Two cylinders in each arm kit need an end cap that closes the open mouth, guides the rod and stops the piston from coming out. Children fit it by pushing, with no tools, and never need to take it off.

With the mouth as z = 0 and the barrel below: the barrel is polypropylene, 11.4 mm outside. Two ramps, opposite each other and 4 mm wide, stand 0.6 mm proud. Each rises from −1.4 mm and ends in a square step at −2.9 mm. The rod is flat, 6 × 3.6 mm, and the child may have it lying toward the ramps or across them. The piston's flange is 8.4 mm in diameter, and with a hard push on the lever it arrives with about 58 N. Water and a little silicone oil are always about. That comes to 100,000 a year.

The collar has to stretch over the ramps, spring back and then guide a sliding rod, and acetal does all three. It is moulded, with two slides for the windows.

A ring with an 11.75 mm bore reaches 4.5 mm down the barrel. Its two windows are 4.6 mm wide and run from −0.6 to −3.0 mm, so each step catches with 0.1 mm to spare. The wall is 1.3 mm, thin enough to give as the ramps pass. Each ramp overlaps its window's edge by 0.43 mm, so the piston's 58 N makes 58 / (2 × 4 × 0.43) = 17 MPa there.

The end plate is 1.5 mm thick. Its opening is a cross of two slots, 6.3 × 3.9 mm each, so the rod fits either way round. The cross reaches only 3.7 mm from the axis at its corners, so the 8.4 mm flange can't pass.

The part in FreeCAD (millimetres):

```python
"""Small collar."""

import math
import FreeCAD as App
import Part
from FreeCAD import Vector

FINE = 0.6                                  # draft of ribs, bosses and bores
SMALL = dict(outer=11.4, rod=(6, 3.6), skirt=4.5)
LID = 1.5                                   # a collar's end plate
BARB_WIDTH = 4


def pad(d, z0, z1, draft=FINE):
    """Extrudes a disc from z0 to z1. It narrows toward z1 by the draft."""
    slope = math.tan(math.radians(draft))
    return Part.makeCone(d / 2, d / 2 - slope * (z1 - z0), z1 - z0, Vector(0, 0, z0))


def collar_room(size):
    return pad(size["outer"] + 0.35, -size["skirt"], 0)


def cross_slot(size):
    """It guides a flat rod either way round."""
    wide, thick = (v / 2 + 0.15 for v in size["rod"])
    return [Part.makeBox(2 * x, 2 * y, LID + 2, Vector(-x, -y, -1))
            for x, y in ((wide, thick), (thick, wide))]


size = SMALL
openings = cross_slot(size)

ring = pad(size["outer"] + 3, -size["skirt"], LID)
rim = [e for e in ring.Edges
       if abs(e.BoundBox.ZMin - LID) < 0.001 and abs(e.BoundBox.ZMax - LID) < 0.001]
ring = ring.makeFillet(0.6, rim)
ring = ring.cut(collar_room(size))
for opening in openings:
    ring = ring.cut(opening)
barb_room = Part.makeBox(BARB_WIDTH + 0.6, 24, 2.4, Vector(-BARB_WIDTH / 2 - 0.3, -12, 1.5 - size["skirt"]))
ring = ring.cut(barb_room)

result = ring.removeSplitter()
Part.show(result)
```
